Fog rises through a vertical tube into a round nozzle head. This part joins them. Datum: the tube's upper end, up positive.

The tube is 63 mm outside with a 2 mm wall, and its end is chamfered over 2 mm. The head is an ABS drum, open below, 88 mm outside with a 2.4 mm wall. Its lower edge is to stand at +3, and it is permanently joined to this part. The head and its arms weigh about 2 N.

Staff must be able to turn the head on the tube, so as to aim it, and pull it off for cleaning, without tools. It should stay where it is set. The joint must not leak fog, and droplets that condense in the head have to run back into the tube. A standard O-ring, 63 x 2 mm, is available. 1,000 a year.

The head is ABS, so this is ABS too, and solvent cement makes one piece of them. A ring with a socket below and a spigot above is a simple injection moulding.

The socket takes 14 mm of the tube, with about 0.2 mm of play a side, and widens at its mouth. The O-ring lies in a groove 8 mm below the tube's end. From tube to groove floor there are 1.6 mm, so the 2 mm cord is squeezed by a fifth. That seals the fog in, and its friction holds the head where it is turned while a pull frees it. The groove is an undercut, so it is turned after moulding. About 1.7 mm of wall remain behind it.

The drum stands on a shoulder at +3, centred by a spigot 1.2 mm high with 0.1 mm a side for the cement. From there the top slopes 1 mm inward to the bore, so condensate runs into the tube. The flange is 96 mm across, with a skirt that hangs down to -10.

CAD program (build123d, mm):

```python
"""Nozzle foot."""

import math
from build123d import *

DRAFT = 0.6
TANK_TOP = 768
COLLAR_H = 39
COLLAR_SOCKET = 75
TUBE_D = 63
TUBE_LENGTH = 540
TUBE_Z = TANK_TOP + COLLAR_H - COLLAR_SOCKET
TUBE_TOP = TUBE_Z + TUBE_LENGTH
NOZZLE_FOOT_D = 96
FOOT_SKIRT = 10
HUB_D = 88
HUB_Z = TUBE_TOP + 3
HUB_WALL = 2.4
CUT = Mode.SUBTRACT


def lean(height, angle=DRAFT):
    return height * math.tan(math.radians(angle))


def outline(points, plane=Plane.XZ):
    """A closed sketch through points; a third number rounds that corner."""
    with BuildSketch(plane) as sketch:
        with BuildLine():
            Polyline([p[:2] for p in points], close=True)
        make_face()
        for p in points:
            if len(p) == 3:
                fillet(sketch.vertices().sort_by_distance((p[0], p[1], 0))[0], p[2])
    return sketch.sketch


def spun(points, arc=360):
    """A half section (r, z) revolved about z; less than a full turn is centred on the front."""
    with BuildPart() as body:
        revolve(outline(points, Plane.XZ.rotated((0, 0, -90 - arc / 2))), Axis.Z, arc)
    return body.part


def ring(bore, outside, z0, z1, arc=360):
    return spun([(bore / 2, z0), (outside / 2, z0), (outside / 2, z1), (bore / 2, z1)], arc)


SOCKET_ROOT_R = TUBE_D / 2 + 0.16  # the nozzle's push-fit socket for the 63 mm tube
GLAND_D = TUBE_D + 3.2
GLAND_W = 2.5
FOOT_GLAND = -8


def gland(z):
    return ring(TUBE_D, GLAND_D, z - GLAND_W / 2, z + GLAND_W / 2)


def foot_moulding():
    """Sits on the tube's end at z = 0; its top drains inward."""
    r, rim, spigot, seat = TUBE_D / 2, NOZZLE_FOOT_D / 2, HUB_D / 2 - HUB_WALL - 0.1, HUB_Z - TUBE_TOP
    with BuildPart() as foot:
        revolve(outline([(r - 2.2, 0), (SOCKET_ROOT_R, 0), (SOCKET_ROOT_R + lean(13), -13), (r + 0.9, -14), (r + 3.2, -14), (r + 3.4, 0.5),
                         (rim - 2.6, 0.5), (rim - 2.2, -FOOT_SKIRT), (rim, -FOOT_SKIRT), (rim - 0.3, seat, 2), (spigot, seat), (spigot - 0.2, seat + 1.2),
                         (spigot - 1.5, seat + 1.2), (spigot - 3, seat), (r - 2, 2)]), Axis.Z)
    return foot.part


with BuildPart() as foot:
    add(foot_moulding())
    add(gland(FOOT_GLAND), mode=CUT)

result = foot.part
```
